The operator of a welding cobot teaches it by pulling the torch along by hand. Design the grip.

- It stands upright on a flat aluminium block. One M8 screw comes up through the block and projects 11 mm, from a Ø14 recess.
- The nearest edges of the block are 16 mm from the screw's axis.
- The torch, Ø34, stands parallel to it, 70 mm away. Gloved fingers must pass between them.
- A gloved hand closes fully round it. The pull is up to 400 N sideways, about 52 mm above the block.
- It must not work loose, and the fitter needs a way to hold it while he tightens the screw.
- Spatter and hot gloves are normal.

Spatter would soon scar a plastic grip, so this one is turned from 6061-T6 bar and painted. It is Ø24 and 105 long, enough for a gloved hand, with a 10 mm radius at the top. Between grip and torch 41 mm remain for the fingers.

The foot is a collar, Ø30 and 5 high, which just fits on the block. Six flats, 27 across, are milled on it for a spanner. The pull tips the handle with 400 × 0.0525 = 21 N m. The foot bears on a ring from the recess's Ø14 to the flats' 27. To keep that ring pressed all round, the M8 screw must hold 8 × 27 × 21,000 / (27² + 14²) = 4,900 N. Tightened to 25 N m, a screw of class 8.8 holds about 16 kN, so the joint stays shut.

Above the collar the grip sees 400 × 47.5 / 1,340 = 14 MPa, even with the threaded hole counted. The M8 thread is 14 deep, so the screw's 11 mm never reaches its end. Thread locker keeps the screw from working loose. Foot and thread must be masked before painting, because paint under the foot would creep and slacken so short a screw. For the same reason the block must be bare under the foot and under the screw's head.

CAD program (FreeCAD, mm):

```python
"""Pull handle."""

import math
import FreeCAD as App
import Part
from FreeCAD import Vector

HANDLE_D = 24
HANDLE_L = 105
HANDLE_ROUND = 10
COLLAR_D, COLLAR_FLATS, COLLAR_T = 30, 27, 5
HANDLE_BOLT = 8
HANDLE_THREAD_L = 14
PITCH = {2.5: 0.45, 3: 0.5, 4: 0.7, 5: 0.8, 6: 1, 8: 1.25, 10: 1.5, 12: 1.75, 16: 1.5, 20: 1.5}
AIR = 0.2  # a hole starts this far above its face


def tan(degrees):
    return math.tan(math.radians(degrees))


def drill(shape, d, depth):
    return shape.cut(Part.makeCylinder(d / 2, depth + AIR, Vector(0, 0, -AIR)))


def core_d(thread):
    return round(thread - PITCH[thread] + 0.001, 2 if thread < 3 else 1)


def core_depth(thread, depth):
    return depth + 2.5 * PITCH[thread]


def pointed(shape, d, depth):
    """Blind hole that ends in the drill's point."""
    shape = drill(shape, d, depth)
    return shape.cut(Part.makeCone(d / 2, 0, d / 2 / tan(59), Vector(0, 0, depth)))


def tap(shape, thread, depth):
    shape = drill(shape, thread, depth)
    return pointed(shape, core_d(thread), core_depth(thread, depth))


def collar_hexagon():
    r = COLLAR_FLATS / 2 / math.cos(math.radians(30))
    angles = [math.radians(30 + 60 * i) for i in range(6)]
    points = [Vector(r * math.cos(a), r * math.sin(a), 0) for a in angles]
    return Part.Face(Part.makePolygon(points + points[:1]))


def make_handle():
    r = HANDLE_D / 2
    x = r - HANDLE_ROUND
    z = HANDLE_L - HANDLE_ROUND
    k = HANDLE_ROUND * math.sqrt(0.5)
    outline = Part.makePolygon([
        Vector(x, 0, HANDLE_L),
        Vector(0, 0, HANDLE_L),
        Vector(0, 0, 0),
        Vector(COLLAR_D / 2, 0, 0),
        Vector(COLLAR_D / 2, 0, COLLAR_T),
        Vector(r, 0, COLLAR_T),
        Vector(r, 0, z),
    ])
    rounding = Part.Arc(Vector(r, 0, z), Vector(x + k, 0, z + k), Vector(x, 0, HANDLE_L)).toShape()
    section = Part.Face(Part.Wire(outline.Edges + [rounding]))
    handle = section.revolve(Vector(0, 0, 0), Vector(0, 0, 1), 360)
    handle = handle.common(collar_hexagon().extrude(Vector(0, 0, HANDLE_L)))
    return tap(handle, HANDLE_BOLT, HANDLE_THREAD_L)


result = make_handle()
Part.show(result)
```
